Design the knob by which a user sets speed or time on a bench mixer. Two are fitted to each machine, 2,000 a year.

Heights count from the face of the control panel.

- Potentiometer shaft: 6 mm diameter, ending at 13 mm. A flat 1.5 mm from the axis runs from 6 mm to the end.
- Round the shaft: a nut 10 mm across flats and 2 mm high, and an M7 bush ending at 3 mm. Both should be hidden.
- Scale marks begin 11 mm from the axis; the knob must stay inside them and show clearly where it points.
- At "off" the setting is straight down and the shaft's flat faces up.
- Turning takes 10 to 30 N mm over 300°, with gloved fingers.
- It must not slip or pull off, yet must come off for service.

A hidden nut, a keyed bore and a pointer in one piece at 2,000 a year suit an ABS injection moulding.

The skirt is 17 mm across, which leaves 2.5 mm to the scale. Above it the 13.5 mm grip has six shallow flutes for gloved fingers. A rib, 2.1 mm wide at the skirt and 1.4 mm at its top, points down, opposite the shaft's flat. The knob is 15 mm high.

It sits 1 mm off the panel. A recess 2.5 mm deep and 13.5 mm wide therefore clears the bush's end by 0.5 mm and the nut's corners by about 1 mm.

The bore tapers from 6.29 to 6.10 mm for draft and ends 0.5 mm past the shaft. A flat in its upper part carries the torque. A hole for an M2.5 set screw, drilled 2.05 mm and tapped after moulding, meets the shaft's flat 8 mm above the knob's underside, so the knob can be removed. The model shows this hole at the thread's outside diameter, 2.5 mm; drilled to that size it would not hold the screw. Outer faces have 1 to 3° of draft.

The model, in CadQuery:

```python
"""Dial. Heights count from its underside, which sits 1 mm off the panel's face."""

import math

import cadquery as cq

POT_SHAFT_D = 6
POT_FLAT = 1.5
DIAL_SKIRT_D = 17
DIAL_D = 13.5
DIAL_H = 15
DIAL_SCREW_Z = 8
DIAL_RECESS_H, DIAL_SKIRT_H, DIAL_BORE_TOP = 2.5, 4, 12.5
DIAL_SCREW_D, DIAL_FLAT_Z = 2.5, 5.5


def moulded_dial():
    """The pointer lies toward -y."""
    skirt = cq.Workplane("XY").circle(DIAL_SKIRT_D / 2).extrude(DIAL_SKIRT_H, taper=3)
    grip_outline = (
        cq.Sketch()
        .circle(DIAL_D / 2)
        .parray(DIAL_D / 2 + 1.5, 0, 360, 6)
        .circle(2, mode="s")
    )
    grip = cq.Workplane("XY").placeSketch(grip_outline).extrude(DIAL_H - 1, taper=1)
    core = cq.Solid.makeCone(DIAL_D / 2 - 0.8, DIAL_D / 2 - 1.1, DIAL_H)
    pointer_l = DIAL_SKIRT_D / 2 - 0.4
    pointer = (
        cq.Workplane("XY")
        .center(0, -pointer_l / 2)
        .rect(2.4, pointer_l)
        .extrude(DIAL_H - 1, taper=2)
    )
    recess = cq.Solid.makeCone(DIAL_D / 2, DIAL_D / 2 - 0.3, DIAL_RECESS_H)  # covers the nut
    bore = cq.Solid.makeCone(POT_SHAFT_D / 2 + 0.17, POT_SHAFT_D / 2 + 0.05, DIAL_BORE_TOP)

    # keys on the shaft's flat
    flat_h = DIAL_BORE_TOP - DIAL_FLAT_Z
    draft = flat_h * math.tan(math.radians(0.7))
    flat = (
        cq.Workplane("XY", origin=(0, POT_FLAT + 0.1 + 1, DIAL_BORE_TOP))
        .rect(POT_SHAFT_D, 2)
        .workplane(offset=-flat_h)
        .rect(POT_SHAFT_D - 2 * draft, 2 - 2 * draft)
        .loft()
    )
    return skirt.union(grip).union(core).union(pointer).cut(recess).cut(bore).union(flat)


screw_hole = (
    cq.Workplane("XZ", origin=(0, 0, DIAL_SCREW_Z))
    .circle(DIAL_SCREW_D / 2)
    .extrude(-DIAL_D)
)

result = moulded_dial().cut(screw_hole)
```
